- One of four posts on which a toy's upper deck slides 5.2 mm, as a switch. The deck must click and stay at both ends, yet come off when pinched from outside.
- Datum: the top of the lower frame. Below it is a hole 4.85 mm across and 8 mm deep, with 6.2 x 0.8 mm counterbores.
- A fixed card fills 0 to 1.6 mm. A contact spring, 5.2 mm inside and 9 mm tall, stands on it round the post.
- The deck's card is 1.6 mm thick; its top is at 16.4 mm raised and 11.2 mm lowered.
- Both cards have cross-shaped holes, 5.1 mm across with 2.2 mm arms.
- On the deck's card lies a frame with the same round hole and counterbores.
- All four posts together: at most 10 N to push down, and a 15 N pull must not free the deck.
- Yearly need: 40,000.

The post has to guide, catch and let go, so I split a 4.8 mm cross axle into three rigid arms and one springy tongue. Moulded acetal stands the repeated bending. The mould opens across the axis, in line with the slit behind the tongue, so its two halves form the slit, the bead and the barb.

- **Lowered:** a bead of 3.1 mm radius at 11.4 mm catches the card's top. Passing the 2.55 mm hole edge bends the tongue 0.55 mm; at 1.2 mm thick and 9.6 mm long the strain is 1.5 x 1.2 x 0.55 / 9.6² = 1.1%.
- **Raised:** a barb with a square underside sits 0.05 mm above the card. The frame's hole rests on its 45 degree top, so the deck stays up until pushed.

The bead's upper slope is gentle, at 30 degrees to the axis, and its underside steep, at 65, because the spring pushes the card up against it.

The arms taper toward the tip, so a deck pushed askew does not wedge. The slotted pin end is 4.94 mm across, tight in its hole, so the post cannot lean away from its catch.

The part in CadQuery (millimetres):

```python
"""Front post. The raised deck rests on the barb's top and stops under its square back; pushed down, the deck's card (the motor card) clicks under the bead.

The post is drawn upside down: z = 0 is the top of the lower frame, the pin end points to +z and the tongue to -z.
Names that end in _Z are heights above the floor, which lies 12 mm below the top of the lower frame.
"""

import math
import cadquery as cq

BEAM = 8.0
CORE_DRAFT = 0.6
AXLE_D, ARM = 4.8, 1.8
CROSS_FILLET, AXLE_CHAMFER = 0.3, 0.3
WALL = 1.1
POCKET_R = 0.25
EDGE_BREAK = 0.2
PIN_D = 4.65
PIN_BORE = 2.9
COLLAR_D, COLLAR_H = 5.8, 0.75
PIN_L = 7.95  # from the joint face to the tip
LIP_D, LIP_LEAD, LIP_LAND, LIP_BACK = 5.5, 0.45, 0.1, 60.0  # a lead-in of 45 degrees and a steeper back: about 30 N in and out
SLOT_W, SLOT_L = 1.0, 6.6  # long enough that a prong gives 0.3 at 2.4% strain
FRICTION_L = 6.0
FRICTION_RAMP = 0.6
POST_D = 4.94  # tighter than a friction pin: the posts are pressed in once, and must not lean away from their catch
TONGUE_R, TONGUE_T = 2.3, 1.2  # set in from the axle's outline
SLIT_W, SLIT_TIP_W = 0.6, 1.15  # behind the tongue; it widens from the bead up
BEAD_R, BEAD_LAND, BEAD_LEAD = 3.1, 0.1, 30.0
FRONT_BEAD_BACK = 65.0
BARB_R, BARB_LAND, BARB_PLAY = 3.0, 0.2, 0.05  # square underneath, 45 degrees on top
POST_TIP_R = 1.7  # the tips taper, so that a deck that moves askew doesn't wedge in the frame's holes
TYRE_D = 16.0
CARD_T = 1.6
CARD_GAP = 13.2
AXLE_Z = TYRE_D / 2
LOWER_CARD_Z = AXLE_Z + BEAM / 2
FLOOR_Z = LOWER_CARD_Z + CARD_T
UPPER_CARD_Z = FLOOR_Z + CARD_GAP
MOTOR_Z = UPPER_CARD_Z + CARD_T
STROKE = CARD_GAP - BEAM  # from raised to lowered
TONGUE_Z = FLOOR_Z + EDGE_BREAK  # the tongues' root
BEAD_Z = MOTOR_Z - STROKE + EDGE_BREAK  # just over the motor card when the deck is down, in the frame's counterbore
BARB_Z = MOTOR_Z + BARB_PLAY  # likewise when the deck is up
POST_TOP_Z = BARB_Z + BARB_LAND + BARB_R - TONGUE_R


def turned(*points):
    """A solid of revolution about z from (radius, z) corners."""
    return cq.Workplane("XZ").polyline(points).close().revolve(360, (0, 0, 0), (0, 1, 0))


def cross(across, arm, length, root=CROSS_FILLET):
    """A cross axle from z = 0 up."""
    return (
        cq.Workplane("XY")
        .rect(2 * across, arm)
        .extrude(length)
        .union(cq.Workplane("XY").rect(arm, 2 * across).extrude(length))
        .edges("|Z")
        .edges(cq.selectors.BoxSelector((-arm, -arm, 0), (arm, arm, length)))
        .fillet(root)
        .intersect(cq.Workplane("XY").circle(across / 2).extrude(length))
    )


def snap_end(shank_d, length=PIN_L, slot_w=SLOT_W):
    """Half a collar and a slotted shank from z = 0 up. Each lip is set off the axis by as much as its prong gives."""
    r, lip_r, crest = PIN_D / 2, AXLE_D / 2, length - LIP_LEAD
    grip_z = length - PIN_L + FRICTION_L
    shift, root_z = LIP_D / 2 - lip_r, crest - LIP_LAND - LIP_LEAD / math.tan(math.radians(LIP_BACK))
    shank = turned((0, 0), (COLLAR_D / 2, 0), (COLLAR_D / 2, COLLAR_H), (shank_d / 2, COLLAR_H),
                   (shank_d / 2, grip_z), (r, grip_z + FRICTION_RAMP),
                   (r, length - EDGE_BREAK), (r - EDGE_BREAK, length), (0, length))
    lip = turned((0, root_z), (lip_r - LIP_LEAD, root_z), (lip_r, crest - LIP_LAND), (lip_r, crest), (lip_r - LIP_LEAD, length), (0, length))
    slot = (
        cq.Workplane("XY")
        .box(slot_w, 2 * COLLAR_D, 2 * SLOT_L)
        .edges("|Y")
        .fillet(SLOT_W / 2 - 0.01)
        .translate((0, 0, length))
    )
    return shank.union(lip.translate((shift, 0, 0))).union(lip.translate((-shift, 0, 0))).cut(slot)


def pin_bore(floor, mouth=PIN_L):
    """The room of a core pin, from its tip at floor to the pin's mouth."""
    r = PIN_BORE / 2
    return turned((0, floor), (r - (mouth - floor) * math.tan(math.radians(CORE_DRAFT)), floor), (r, mouth), (0, mouth))


def tongue(width, back):
    """A post's outer arm, from z = 0 on the lower frame. back: the angle of the bead's underside to the axis."""
    bead, barb, top, proud = BEAD_Z - LOWER_CARD_Z, BARB_Z - LOWER_CARD_Z, POST_TOP_Z - LOWER_CARD_Z, BEAD_R - TONGUE_R
    arm = turned((0, 0), (TONGUE_R, 0), (TONGUE_R, bead - proud / math.tan(math.radians(back))), (BEAD_R, bead), (BEAD_R, bead + BEAD_LAND),
                 (TONGUE_R, bead + BEAD_LAND + proud / math.tan(math.radians(BEAD_LEAD))),
                 (TONGUE_R, barb), (BARB_R, barb), (BARB_R, barb + BARB_LAND), (TONGUE_R, top), (0, top))
    return arm.intersect(
        cq.Workplane("XY")
        .box(AXLE_D, width, top, centered=(False, True, False))
        .translate((TONGUE_R - TONGUE_T, 0, 0))
    )


def post(width, back):
    """The axle of a post, from z = 0 on the lower frame: three rigid arms that guide the deck, and the tongue."""
    r, root, bead, top = AXLE_D / 2, TONGUE_Z - LOWER_CARD_Z, BEAD_Z - LOWER_CARD_Z, POST_TOP_Z - LOWER_CARD_Z
    inner = TONGUE_R - TONGUE_T
    taper = turned((r, bead), (AXLE_D, bead), (AXLE_D, top), (POST_TIP_R - AXLE_CHAMFER, top), (POST_TIP_R, top - AXLE_CHAMFER))
    room = (
        cq.Workplane("XY")
        .box(AXLE_D, AXLE_D, top, centered=(False, True, False))
        .translate((inner, 0, root))
    )
    slit = (
        cq.Workplane("XZ")
        .polyline([(inner - SLIT_W, root), (inner, root), (inner, top), (inner - SLIT_TIP_W, top), (inner - SLIT_W, bead)])
        .close()
        .extrude(AXLE_D, both=True)
        .edges("|Y")
        .edges("<Z")
        .fillet(POCKET_R)
    )
    return cross(AXLE_D, ARM, top).cut(taper).cut(room).union(tongue(width, back)).cut(slit)


axle = post(ARM, FRONT_BEAD_BACK)

result = (
    snap_end(POST_D)
    .union(axle.rotate((0, 0, 0), (1, 0, 0), 180))
    .cut(pin_bore(WALL))
)
```
